Pads are needed for the two side wings of the exoskeleton's back shell, where the wearer's flanks rest. Each wing is a flat aluminium strip 52 mm wide, and two of these pads sit on it one above the other, 144 mm between centres. Behind the lower pad the wing has a window 30 mm wide and 40 mm high, which starts 12 mm in from the free edge and 9 mm above the pad's lower end.

Rivet heads, 7 mm across and 2.4 mm high, stand on the wing under each pad, 11 to 32 mm in from its free edge. The wearer must not feel them. When the hips work hardest, one side's belts pull with 530 N, so take 265 N on a pad. Wearers may have no feeling in their skin, so pressure marks are the main worry. Sweat, daily wiping. 200 a year.

Someone who cannot feel a sore spot needs soft edges as much as soft padding. The pad is cloth-faced foam, 50 × 136 mm and 20 thick. Its upper edge is rounded at 10 mm and its corners at 22 mm, so no rim digs in when the wearer leans.

Width leaves 1 mm of wing on each side, and length leaves an 8 mm gap to the next pad. Over the rivet heads 17.6 mm of foam remains.

With 265 N on the flat part of the top, about 3,350 mm², the pressure is near 80 kPa. On the lower pad the wing's window leaves about 1,050 mm² of that without backing; if the other 2,300 mm² carry it all, the pressure there is near 115 kPa. It falls as the foam sinks and the rounded edge comes to bear. That is still high for long wear, so the foam's grade has to be settled by pressure tests on people. It is cut from sheet, which suits a plain block with no hollows.

The part in build123d (millimetres):

```python
"""Side cushion."""

from build123d import *

SHELL_WING = 52
CUSHION_T = 20
CUSHION_R = 10
X, Y, Z = Vector(1, 0, 0), Vector(0, 1, 0), Vector(0, 0, 1)


def outline(*corners):
    """A face through corners (x, y) or (x, y, radius)."""
    face = Face(Wire.make_polygon([c[:2] for c in corners]))
    for c in corners:
        if len(c) > 2:
            face = face.fillet_2d(c[2], [face.vertices().sort_by_distance((*c[:2], 0))[0]])
    return face if face.normal_at().Z > 0 else -face


def oblong(x0, x1, y0, y1, radius=0):
    return outline(*[(x, y, radius) if radius else (x, y) for x, y in ((x0, y0), (x1, y0), (x1, y1), (x0, y1))])


def centred(width, height, radius=0, at=(0, 0)):
    return oblong(at[0] - width / 2, at[0] + width / 2, at[1] - height / 2, at[1] + height / 2, radius)


def slab(sketch, axis, a, b, mode=Mode.ADD, at=Location()):
    """Extrudes a sketch from a to b along "x" (drawn in y, z), "y" (in x, z) or "z"."""
    plane, way = {"x": (Plane.YZ, X), "y": (Plane.XZ, Y), "z": (Plane.XY, Z)}[axis]
    extrude(at * Pos(way * min(a, b)) * plane.location * sketch, abs(b - a), dir=heading(at, way), mode=mode)


def heading(frame, way):
    return (frame * Pos(way)).position - frame.position


def rim(part, axis, end):
    """The outer edges of the first (0) or last (-1) face along an axis."""
    return part.faces().filter_by(axis).sort_by(axis)[end].outer_wire().edges()


shape = centred(SHELL_WING - 2, 136, 22)

with BuildPart() as part:  # cloth-faced foam
    slab(shape, "z", 0, CUSHION_T)
    fillet(rim(part, Axis.Z, -1), CUSHION_R)

result = part.part
```
